We need a hand-set throttle for the trapped air that cushions an air cylinder's piston. It screws into a vertical hole in the end cap. Heights are from the edge of its seat, a 2.5 mm hole. Above the seat the hole is a smooth 5.5 mm bore up to 6.7 mm, and has an M7 × 0.75 thread from 8.5 to 18 mm. A fixed ring with a 5 mm opening then closes it at 18 mm, so that the needle can't be screwed out under pressure. The trapped air enters through a 2.5 mm hole in the smooth bore's side, from 0.25 to 2.75 mm, and leaves down through the seat.

The user turns the needle through that ring with a 3 mm hexagon key. It must shut fully, open to at least 3 mm², and take about three turns between the two. No air may escape upward at cushion peaks of 25 bar, at any setting. Each cylinder has two, so 2,000 a year.

Three turns of a 0.75 mm pitch are 2.25 mm of travel. The needle is 18.75 mm long, so its top stands 15.75 mm above the seat when shut and meets the ring at 18 mm.

The cone grows from 1 to 3 mm over 4 mm of length and shuts where it measures 2.5 mm. Fully open, it is 1.4 mm thick at the seat's edge, which leaves 4.9 − 1.5 = 3.4 mm².

A 3 × 1.5 mm O-ring sits 12.3 mm below the top (`NEEDLE_GROOVE`). Its middle moves between 3.45 and 5.7 mm above the seat. Fully open, the upper side of its 2 mm groove stops at 6.7 mm, level with the end of the smooth bore. At 12 mm below the top it would stand 0.3 mm above that end, and peaks of 25 bar could squeeze the ring into the gap. The shut needle's ring, with its middle at 3.45 mm, still seals above the air's side hole, which ends at 2.75 mm. The ring's drag also holds the setting. The 5.4 mm shank guides the cone, and 4.5 mm of thread, six pitches, carries the air's push of about 60 N (2.5 MPa on 24 mm²).

Brass C360 turns cleanly from bar; cone, groove and thread come from one chucking, so they run true. The key socket is drilled and broached.

The model, in build123d:

```python
"""Needle. Cushion needle, M7 x 0.75, with its top at z = 0; its cone shuts the seat."""

import math
from build123d import *

LEAD_IN = 0.5  # chamfer of seats and threads
EDGE_BREAK = 0.3  # chamfer of small edges and mouths
DRILL_POINT = 140
M7_FINE = (7, 0.75, 6.25)
GROOVE_W = 2
GROOVE_DEPTH = 1.2
NEEDLE_BORE_D = 5.5
NEEDLE_HEAD_L, NEEDLE_SHANK_D, NEEDLE_SHANK_L, NEEDLE_GROOVE = 4.5, 5.4, 10.25, 12.3  # the open needle's groove ends level with the smooth bore
CONE_L, CONE_TIP_D, CONE_ROOT_D = 4, 1, 3  # opens 3.4 mm2 at most, and 2.5 at two turns from shut
NEEDLE_KEY, NEEDLE_KEY_DEPTH, NEEDLE_PILOT_DEPTH = 3, 2.5, 3.2
NEEDLE_L = NEEDLE_HEAD_L + NEEDLE_SHANK_L + CONE_L
REAR = (1, 0, 0)
UP = (0, 0, 1)
DOWN = (0, 0, -1)
HANGING = (Align.CENTER, Align.CENTER, Align.MAX)


def facing(way, *points):
    """Places whose z points that way: out of a face, or along a part."""
    return [Location(Plane(point, x_dir=REAR if way[2] else DOWN, z_dir=way)) for point in points]


def hole(places, d, depth, mouth=0, point=0):
    """Plain holes, with a 45 degree mouth and a drill's point of that angle if wanted."""
    with Locations(*places):
        Cylinder(d / 2, depth, align=HANGING, mode=Mode.SUBTRACT)
        if mouth:
            Cone(d / 2, d / 2 + mouth, mouth, align=HANGING, mode=Mode.SUBTRACT)
        if point:
            with Locations((0, 0, -depth)):
                Cone(0, d / 2, d / 2 / math.tan(math.radians(point / 2)), align=HANGING, mode=Mode.SUBTRACT)


def half_section(points, plane=Plane.XZ):
    """A closed half section (radius, height) to revolve."""
    with BuildSketch(plane) as section:
        Polygon(*points, align=None)
    return section.sketch


def needle_section():
    head, shank, root, c = M7_FINE[0] / 2, NEEDLE_SHANK_D / 2, NEEDLE_BORE_D / 2 - GROOVE_DEPTH, LEAD_IN
    a, b, cone = -NEEDLE_GROOVE + GROOVE_W / 2, -NEEDLE_GROOVE - GROOVE_W / 2, CONE_L - NEEDLE_L
    return [(head - c, 0), (head, -c), (head, c - NEEDLE_HEAD_L), (head - c, -NEEDLE_HEAD_L), (shank, -NEEDLE_HEAD_L), (shank, a), (root, a),
            (root, b), (shank, b), (shank, cone + EDGE_BREAK), (shank - EDGE_BREAK, cone), (CONE_ROOT_D / 2, cone), (CONE_TIP_D / 2, -NEEDLE_L)]


with BuildPart() as needle:
    revolve(half_section([(0, 0), *needle_section(), (0, -NEEDLE_L)]), Axis.Z)
    hole(facing(UP, (0, 0, 0)), NEEDLE_KEY, NEEDLE_PILOT_DEPTH, point=DRILL_POINT)
    with BuildSketch():
        RegularPolygon(NEEDLE_KEY / 2, 6, major_radius=False)
    extrude(amount=-NEEDLE_KEY_DEPTH, mode=Mode.SUBTRACT)

result = needle.part
```
